The front of a drone's battery cage needs a cover. It keeps fingers (12 mm test finger) and stones off the pack, lets cooling air through and braces the frame against racking. The battery doesn't lean on it.

The opening is 166 mm wide, measured over the rebates in the corner posts, and 158 mm high between tray and roof. Each rebate is 1.5 mm deep and 10 mm wide, for the cover to lie in; a camera sweeps close in front, so the cover shouldn't stand proud. Four M3 button screws enter the posts, 78 mm either side of the middle and 65 mm above and below it.

Weight matters, as everything here flies. Outdoor use, 120 a year.

A flat sheet does all of this, so it is a single laser cutting with no bends. In 1.5 mm 6061-T6 it fills the rebate and lies flush with the posts. It measures 165.4 x 157.4 mm, which leaves 0.3 mm all round.

The openings are slots 7.5 mm wide, too narrow for a 12 mm finger but open to air. They are 30 and 14 mm long in turn, shorter where they meet the border, and lie at 45°, meeting as chevrons on the middle line. The strips between them, 8 mm wide, then run as diagonals, which is the direction in which a racking frame loads its panel.

The pattern stops short of the edges, so a solid border remains over the posts for the four 3.4 mm screw holes. Tumbling takes off the laser's burr in all those slots at once, and anodising protects the sheet.

CAD program (CadQuery, mm):

```python
"""End panel."""

import math
import cadquery as cq

CLEAR = {2.5: 2.9, 3: 3.4, 4: 4.5, 5: 5.5}
CAGE_W = 194
CAGE_H = 158
WALL_T = 1.5
POST_FACE = 14
POST_WING = 24
PANEL_SCREW_IN, PANEL_SCREW_Z = 19, 14
SLOT_W, SLOT_PITCH, SLOT_LENGTHS, SLOT_WEB = 7.5, 15.5, (30, 14), 7


def slot_pattern(width, height):
    """Rows of slanting slots, long and short in turn, that meet as chevrons on the middle line: (x, y, length, angle)."""
    slots, c = [], math.sqrt(0.5)
    for row in range(-20, 21):
        across = row * SLOT_PITCH
        half = SLOT_W / 2
        low = max((3 + half) / c + across, -(height / 2 - half) / c - across) - half
        high = min((width / 2 - half) / c + across, (height / 2 - half) / c - across) + half
        k, start = row, low
        while high - start > SLOT_W + 2:
            length = min(SLOT_LENGTHS[k % 2], high - start)
            along = start + length / 2
            x, y = (along - across) * c, (along + across) * c
            for s in (1, -1):
                slots.append((s * x, y, length, s * 45))
            k, start = k + 1, start + length + SLOT_WEB
    return slots


def perforations(slots):
    holes = cq.Workplane("XY")
    for x, y, length, angle in slots:
        holes = holes.moveTo(x, y).slot2D(length, SLOT_W, angle)
    return holes.extrude(WALL_T)


def panel_screws(side):
    return [(x * (side / 2 - PANEL_SCREW_IN), z * (CAGE_H / 2 - PANEL_SCREW_Z)) for x in (-1, 1) for z in (-1, 1)]


side = CAGE_W
holes = panel_screws(CAGE_W)
d = CLEAR[3]

panel = (
    cq.Workplane("XY")
    .rect(side - 2 * POST_FACE - 0.6, CAGE_H - 0.6)
    .extrude(WALL_T)
    .edges("|Z")
    .fillet(1)
    .pushPoints(holes)
    .circle(d / 2)
    .cutBlind(WALL_T)
    .cut(perforations(slot_pattern(side - 2 * POST_WING - 4, CAGE_H - 18)))
)

result = panel
```
